Design the frame that holds a ventilated hatch in the front of a robot's cabinet. The hatch is a steel plate, 284 × 105 × 1.5 mm and 0.3 kg, flush with the cabinet's face. It comes off by hand, without tools, each time the lift is cranked.

Positions are back from the cabinet's face, down from the deck's underside and sideways from the centre.

- Hatch centre: 53 down. Its vents cover 209 × 68 about that point.
- Cabinet opening: 287 × 108, on the same centre. Its lower edge carries the hatch's weight, on two feet 1.2 high under the plate.
- A crank handle turns through the frame about an axis 56 down, sweeping a 72 mm circle.
- Deck: M4 threads 100 to each side, 27 back, reached from below.
- A wiring guard behind has its wall 47 back. Its sides, 120 out, start 7 back and end 9 below the deck.

We build 50 a year.

A hatch that lifts off without tools suggests magnets, since the plate is steel. The frame is a 2 mm mild steel angle, laser-cut, bent once and zinc plated.

Its upright lies 1.5 mm behind the cabinet's face, so the hatch rests on it and ends up flush. Two 10.1 mm holes, 126 mm to each side and level with the hatch's centre, take 10 mm magnets that lie flush with the sheet.

The window is 230 × 78 mm. That clears every vent and leaves about 2 mm below the crank handle's sweep. Beside it there is still 6 mm of sheet to each magnet's hole.

The flange runs under the deck to 37 mm back, over the guard's sides and short of its wall, with a clearance hole for each M4 screw. At 272 mm wide the frame lets the cabinet's front slide on round it.

The model, in build123d:

```python
"""Hatch frame, placed as in the robot: the cabinet's face is at y = -183, with +y to the rear, and the deck's underside at z = 561, with +z up."""

import math
from functools import cache
from build123d import *

CLEAR = {2: 2.4, 2.5: 2.9, 3: 3.4, 4: 4.5, 5: 5.5, 6: 6.6, 8: 9}
CABINET_FRONT = [(70, 271, -198, 92), (115, 268, -196, 88), (180, 261, -193, 78), (256, 250, -189, 64), (330, 236, -185, 50), (400, 229, -183, 44), (470, 229, -183, 44), (600, 229, -183, 44)]
HATCH_W = 284
HATCH_H = 105
HATCH_Z = 508
DECK_Z = 561
HATCH_Y = CABINET_FRONT[-1][2]
HATCH_T = 1.5
ALONG_Z, ALONG_X, ALONG_Y = Plane.XY, Plane.YZ, Plane.XZ  # sketch planes; XZ looks toward -y
CUT, KEEP = Mode.SUBTRACT, Mode.INTERSECT


def prism(sketch, a, b, on=ALONG_Z, mode=Mode.ADD):
    """Extrudes a sketch from a to b along a plane's normal."""
    extrude(on.offset(min(a, b)).location * sketch, abs(b - a), dir=on.z_dir, mode=mode)


def rod(d, a, b, at=((0, 0),), on=ALONG_Z, mode=Mode.ADD):
    add([Solid.make_cylinder(d / 2, abs(b - a), Plane(on.from_local_coords((u, v, min(a, b))), on.x_dir, on.z_dir)) for u, v in at], mode=mode)


def hole(d, a, b, at=((0, 0),), on=ALONG_Z):
    rod(d, a, b, at, on, CUT)


def block(x0, x1, y0, y1, z0, z1, mode=Mode.ADD):
    add(Solid.make_box(abs(x1 - x0), abs(y1 - y0), abs(z1 - z0), Plane((min(x0, x1), min(y0, y1), min(z0, z1)))), mode=mode)


def pad(w, h, r=0, at=(0, 0)):
    with BuildSketch(mode=Mode.PRIVATE) as sketch, Locations(at):
        RectangleRounded(w, h, r) if r else Rectangle(w, h)
    return sketch.sketch


def bend(radius, thickness, a, b, centre, start, on):
    """A quarter bend of sheet from a to b along the plane's normal; start is the angle at which it begins."""
    with BuildSketch(mode=Mode.PRIVATE) as ring:
        Circle(radius + thickness)
        Circle(radius, mode=CUT)
        Rectangle(100, 100, rotation=start, align=Align.MIN, mode=KEEP)
    prism(Pos(*centre) * ring.sketch, a, b, on)


HATCH_BOLTS = [(100, -156), (-100, -156)]


def angle_bracket(half, wall, face, reach, low):
    """Sheet that hangs under the deck: an upright whose front is at y = face, and a flange that runs to y = reach."""
    way = math.copysign(1, reach - face)
    root, knee = face + wall / 2 + way * 1.5 * wall, DECK_Z - 2 * wall
    block(-half, half, face, face + wall, low, knee)
    bend(wall, wall, -half, half, (root, knee), 90 if way > 0 else 0, ALONG_X)
    block(-half, half, root, reach, DECK_Z - wall, DECK_Z)


MAGNETS = [(126, HATCH_Z), (-126, HATCH_Z)]


@cache
def make_hatch_frame():
    face = HATCH_Y + HATCH_T
    with BuildPart() as frame:
        angle_bracket(HATCH_W / 2 - 6, 2, face, -146, HATCH_Z - HATCH_H / 2 + 3)
        prism(pad(230, 78, 8, (0, HATCH_Z - 2)), 170, 190, ALONG_Y, CUT)
        hole(10.1, 170, 190, MAGNETS, ALONG_Y)
        hole(CLEAR[4], DECK_Z - 2, DECK_Z, HATCH_BOLTS)
    return frame.part


result = make_hatch_frame()
```
